Crews take a drone's camera and video gear off by hand as one module, and this is its body. It also carries the 1 kg battery, 53 N at full thrust. Frame top is z = 0, the craft's centre the origin, the nose toward -Y. The roof below is 46 mm wide and 4 mm high from y = -92 to 98, and up to 58 mm wide ahead of that. Along each edge it has slots at y = -39, -22, 29 and 46, 2 mm high and 2.6 mm deep, entered 6.5 mm further forward. A latch notch is at the left as seen from the front, x = -23, y = -72. The battery inlet stays on the craft when the module comes off: its 27 mm wide bracket leans forward from the roof at y = -65 to y = -94, z = 25. A flight controller, 40 mm square, stands on the roof at y = 32 with its top at z = 9.6, and takes its USB plug from +X.

A 28 mm wide camera tilts 0 to 40 degrees about y = -116, z = 19.5, on 3 mm sleeves, with M2 lock screws 7 mm behind. The video transmitter is 36 x 36 x 11, with M2 threads 20 mm apart, and sits at y = -7, z = 11. An antenna mount, 43 mm wide and leaning back 25 degrees, stands at y = 89, with M3 threads 25 mm apart. We build 500 yearly.

Eight undercut keys, a spring latch and frequent changes of equipment point to printing, and the transmitter's heat to ASA. The shell prints upright, with keys and latch on the bed.

Two 3.6 mm walls straddle the roof. Rigid keys on their inner faces drop into the slots and slide back 6.5 mm. The latch, cut from the left wall, then stops the shell from sliding forward. It is 32 mm long and 3 mm thick, and its barb bends it by 1.2 mm at 24 mm from the root: 1.5 x 3 x 1.2 / 24² is about 0.9 % strain.

Two beams, 16 mm wide and 6 mm deep, join the walls and carry the battery. The transmitter sits between them on a 2 mm tray, with windows in the walls for cooling. In front the walls draw in to two 3 mm cheeks, tied by a square bar. Arc slots in the cheeks limit the camera's tilt, and the lock screws clamp it there. Lugs at the rear hold the antenna mount.

The part in build123d (millimetres):

```python
"""Top shell. Drawn in the craft's own plan, with z = 0 under its walls."""

import math
from build123d import *

DECK_Z = 83  # the frame's level top above the floor
ROOF_T = 4  # the roof, on the frame's top
ROOF_Z = DECK_Z + ROOF_T
FIT = 0.2  # printed and moulded fits, a side
LEAD_IN = 0.5
M2_CLEAR = 2.3
M3_CLEAR = 3.4
BODY_W, BODY_FRONT, BODY_REAR = 46, -92, 98
FC_Y = 32
BOARD_T = 1.6
FC_Z = ROOF_Z + 4
FC_TOP = FC_Z + BOARD_T
WALL_T, TOP_Z, SHELL_REAR = 3.6, 112, 107
WALL_X = BODY_W / 2 + FIT
SHELL_Z, SILL_Z = DECK_Z + FIT, ROOF_Z + FIT  # its undersides, over the arms and over the roof
SLIDE = 6.5  # it is set on so far forward and pushed back
KEYS_Y, KEY_L, KEY_W, KEY_H = (-39, -22, 29, 46), 6, 2.6, 1.8  # rigid keys, which slide under the roof's edge
SHELL_PAD, SHELL_PAD_Y, SHELL_PAD_GAP = (40, 12, 4), -28, 2.8  # foam, which keeps the keys pressed up
WALL_STEP = BODY_FRONT + SLIDE + FIT
WALL = [(WALL_STEP, SHELL_Z), (SHELL_REAR, SHELL_Z), (SHELL_REAR, 85), (101, 89), (84, 89), (34, TOP_Z), (-50, TOP_Z), (-104, 94), (-118, 94), (-118, SILL_Z), (WALL_STEP, SILL_Z)]
WALL_WINDOWS, WALL_WINDOW = (-36, -12, 12), (20, 11)
USB_WINDOW, USB_Z = (13, 7.6), FC_TOP + 1.6
BEAMS_Y, BEAM_W, BEAM_H, BEAM_L = (-35.5, 21), 16, 6, 59
LATCH_Y, GRIP_Y = (-44, -76), 48  # root and free end of the latch in the left wall; the grips to push by
LATCH_H, LATCH_T, LATCH_SLIT, BARB, BARB_L = 6.8, 3, 1, 1.2, 8
CAM_Y, CAM_Z, CAM_TILT = -116, 102.5, 40
CAM_W = 28
CAM_LOCK = 7
STOP_PLAY = 0.1
SLEEVE_HOLE = 3.3
CHEEK_T, CHEEK_R = 3, 11
CHEEK_X = CAM_W / 2 + FIT
CHEEK_HOLE, CHEEK_SLOT = (-98, 100), (8.5, 4.5)  # passes the camera's plug
CHEEK_END = (-81.5, 116.5)
CHEEK_TIE_Y, CHEEK_TIE = -91.5, 6  # a square bar under the inlet, which passes before the bracket once the module is slid forward
SHOULDER_Y = (-44, -76)  # the walls draw in to the cheeks between these
SHOULDER_FRONT = [(-86, 114.5), (-102, 94.6)]  # and their front falls to the walls' tips
VTX_Y = -7
VTX_HOLES = 20
VTX_Z = 94
TRAY_T = 2
SILL_Y, SILL_T = 88.5, 2
MAST_Y = 89
MAST_LEAN = 25
MAST_T = 10
MAST = Pos(0, MAST_Y, SILL_Z + SILL_T) * Rot(X=-MAST_LEAN)
MAST_SCREW_X, MAST_SCREW_Z, LUG_W, LUG_FOOT, LUG_T = 12.5, 11.5, 10, 15, 6
MAST_SCREWS = [Pos(side * MAST_SCREW_X, MAST_T, MAST_SCREW_Z) * Rot(X=-90) for side in (-1, 1)]
CORD_D, CORD_X = 3, -9
BASE = (Align.CENTER, Align.CENTER, Align.MIN)
HANG = (Align.CENTER, Align.CENTER, Align.MAX)


def both_sides(points):
    return [*points, *[(-x, y) for x, y in reversed(points) if x]]


def shape(points):
    """The corners of a polygon, put in anticlockwise order."""
    area = sum(a[0] * b[1] - a[1] * b[0] for a, b in zip(points, [*points[1:], points[0]]))
    return points if area > 0 else points[::-1]


def across(y, level):
    """A section of the craft at y, in a piece that stands on this level."""
    return Plane((0, y, -level), x_dir=(1, 0, 0), z_dir=(0, -1, 0))


def shell_shoulder():
    """Closes the nose between the right wall and its cheek, in the craft's own heights: canted from the wall's sloping edge up to the cheek."""
    outside, (rear, front), base = WALL_X + WALL_T, SHOULDER_Y, CAM_Z - CHEEK_R
    high, low = (Vector(outside, *WALL[k]) for k in (6, 7))
    cant = (Vector(CHEEK_X + CHEEK_T, *CHEEK_END) - high).cross(low - high)
    with BuildPart() as shoulder:
        with BuildSketch(Plane.XY.offset(base)):
            Polygon(*shape([(outside, rear), (WALL_X, rear), (CHEEK_X, front), (CHEEK_X, low.Y), (outside, low.Y)]), align=None)
        extrude(amount=CHEEK_END[1] - base)
        with BuildSketch(Plane.YZ):
            Polygon(*shape([(rear, base), (rear, TOP_Z), WALL[6], CHEEK_END, *SHOULDER_FRONT, (SHOULDER_FRONT[-1][0], base)]), align=None)
        extrude(amount=outside, mode=Mode.INTERSECT)
        split(bisect_by=Plane(high, z_dir=cant), keep=Keep.BOTTOM)
    return shoulder.part


level = Pos(Z=-SHELL_Z)
side_plane = lambda x: Plane(Pos(x, 0, -SHELL_Z) * Plane.YZ.location)
slot_end = math.degrees((M2_CLEAR - 2 - STOP_PLAY) / 2 / CAM_LOCK)
cheek_y, shoulder = CHEEK_END[0], level * shell_shoulder()
with BuildPart() as shell:
    with BuildSketch(side_plane(WALL_X)):
        Polygon(*shape(WALL), align=None)
        for y in WALL_WINDOWS:  # cooling windows with 45 degree roofs, which also take the cord's hook or a 20 mm battery strap
            w, z = WALL_WINDOW[0] / 2, VTX_Z + 1
            Polygon((y - w, z), (y + w, z), (y + w, z + 4), (y + 3, z + WALL_WINDOW[1]), (y - 3, z + WALL_WINDOW[1]), (y - w, z + 4), align=None, mode=Mode.SUBTRACT)
    extrude(amount=WALL_T)
    with BuildSketch(Plane.YZ.offset(WALL_X)):  # keys, each with a ramp at its rear
        for y in KEYS_Y:
            with Locations((y - KEY_L / 2, 0)):
                Polygon((0, 0), (KEY_L, 0), (KEY_L, KEY_H - LEAD_IN), (KEY_L - 1.5, KEY_H), (0, KEY_H), align=None)
    extrude(amount=-KEY_W)
    with Locations((WALL_X + WALL_T, GRIP_Y)):  # grip
        Box(4, BARB_L, LATCH_H, align=(Align.MIN, Align.CENTER, Align.MIN))
    with BuildSketch(side_plane(CHEEK_X)):  # the camera's cheek
        with Locations((CAM_Y, CAM_Z)):
            Circle(CHEEK_R)
        Polygon((CAM_Y, CAM_Z - CHEEK_R), (cheek_y, CAM_Z - CHEEK_R), CHEEK_END, (cheek_y - 6, CAM_Z + CHEEK_R), (CAM_Y, CAM_Z + CHEEK_R), align=None)
        with Locations((CAM_Y, CAM_Z)):
            Circle(SLEEVE_HOLE / 2, mode=Mode.SUBTRACT)
        with BuildLine():
            slot = CenterArc((CAM_Y, CAM_Z), CAM_LOCK, slot_end - CAM_TILT, CAM_TILT - 2 * slot_end)
        SlotArc(slot, M2_CLEAR, mode=Mode.SUBTRACT)
    extrude(amount=CHEEK_T)
    add(shoulder)
    with BuildSketch(Plane(level * MAST * MAST_SCREWS[1])):  # lug behind the antenna mount
        Circle(LUG_W / 2)
        Polygon(*shape(both_sides([(LUG_W / 2, 0), (LUG_FOOT / 2, MAST_SCREW_Z - 4)])), align=None)
        Circle(M3_CLEAR / 2, mode=Mode.SUBTRACT)
    extrude(amount=LUG_T)
    mirror(about=Plane.YZ)
    with Locations((0, CHEEK_TIE_Y, CAM_Z - CHEEK_R - SHELL_Z)):  # joins the cheeks
        Box(2 * CHEEK_X, CHEEK_TIE, CHEEK_TIE, align=BASE)
    with BuildSketch(side_plane(CHEEK_X)):  # the camera's leads go in here
        with Locations(CHEEK_HOLE):
            SlotOverall(*CHEEK_SLOT, rotation=90)
    extrude(amount=WALL_X - CHEEK_X, mode=Mode.SUBTRACT)
    root, end = LATCH_Y  # the latch keeps the module from sliding forward
    with Locations((-WALL_X, end - LATCH_SLIT, 0)):
        Box(2 * WALL_T + 1, root - end + LATCH_SLIT, LATCH_H + LATCH_SLIT, align=(Align.CENTER, Align.MIN, Align.MIN), mode=Mode.SUBTRACT)
    with Locations((-WALL_X, end, 0)):
        Box(LATCH_T, root - end, LATCH_H, align=(Align.MAX, Align.MIN, Align.MIN))
    with BuildSketch(Plane.XZ.offset(-end)):
        tip, roof, grip = FIT + BARB - WALL_X, ROOF_Z - SHELL_Z, -WALL_X - LATCH_T
        Polygon((-WALL_X, 0), (tip, roof / 2), (tip, roof), (-WALL_X, roof), align=None)  # barb, ramped below
        Polygon(*shape([(grip - u, z) for u, z in ((0, 0), (4, 0), (7, 3), (7, LATCH_H + 4), (5, LATCH_H + 4), (5, LATCH_H - 1), (0, LATCH_H - 1))]), align=None)  # lip for a fingertip
    extrude(amount=-BARB_L)
    with Locations((WALL_X + WALL_T / 2, FC_Y, USB_Z - SHELL_Z)):  # for the flight controller's USB plug
        Box(WALL_T, *USB_WINDOW, mode=Mode.SUBTRACT)
    with Locations(*[(0, y, TOP_Z - SHELL_Z) for y in BEAMS_Y]):  # battery beams
        Box(2 * WALL_X, BEAM_W, BEAM_H, align=HANG)
    with BuildSketch(across(BEAMS_Y[0] - BEAM_W / 2, SHELL_Z - TOP_Z)):  # the front beam's ears
        Polygon(*both_sides([(WALL_X + WALL_T, -BEAM_H), (BEAM_L / 2, -BEAM_H / 2), (BEAM_L / 2, 0)]), align=None)
    extrude(amount=-4)
    with Locations((0, VTX_Y, VTX_Z - SHELL_Z)):  # transmitter tray
        Box(2 * WALL_X, VTX_HOLES + 8, TRAY_T, align=HANG)
        Hole(7, TRAY_T)
        with GridLocations(VTX_HOLES, VTX_HOLES, 2, 2):
            Hole(M2_CLEAR / 2, TRAY_T)
    with Locations((0, SHELL_PAD_Y, VTX_Z - SHELL_Z)):  # the foam pad's seat
        Box(2 * WALL_X, SHELL_PAD[1] + 3, VTX_Z - ROOF_Z - SHELL_PAD_GAP, align=HANG)
    with BuildSketch(side_plane(0)):  # sill under the antenna mount, and the end wall
        wall = BODY_REAR + SLIDE + FIT
        Polygon((SILL_Y, SILL_Z), (wall, SILL_Z), (wall, SHELL_Z), (SHELL_REAR, SHELL_Z), (SHELL_REAR, SILL_Z + SILL_T), (SILL_Y, SILL_Z + SILL_T), align=None)
    extrude(amount=WALL_X, both=True)
    with Locations((0, wall)):  # the lugs' feet end level with the sill
        Box(2 * WALL_X, SLIDE, SILL_Z - SHELL_Z, align=(Align.CENTER, Align.MAX, Align.MIN), mode=Mode.SUBTRACT)
    with Locations(Pos(CORD_X, BEAMS_Y[1], TOP_Z - BEAM_H / 2 - SHELL_Z) * Rot(X=90)):  # the battery cord is knotted behind this hole
        Cylinder(CORD_D / 2 + FIT, BEAM_W, mode=Mode.SUBTRACT)

result = shell.part
```
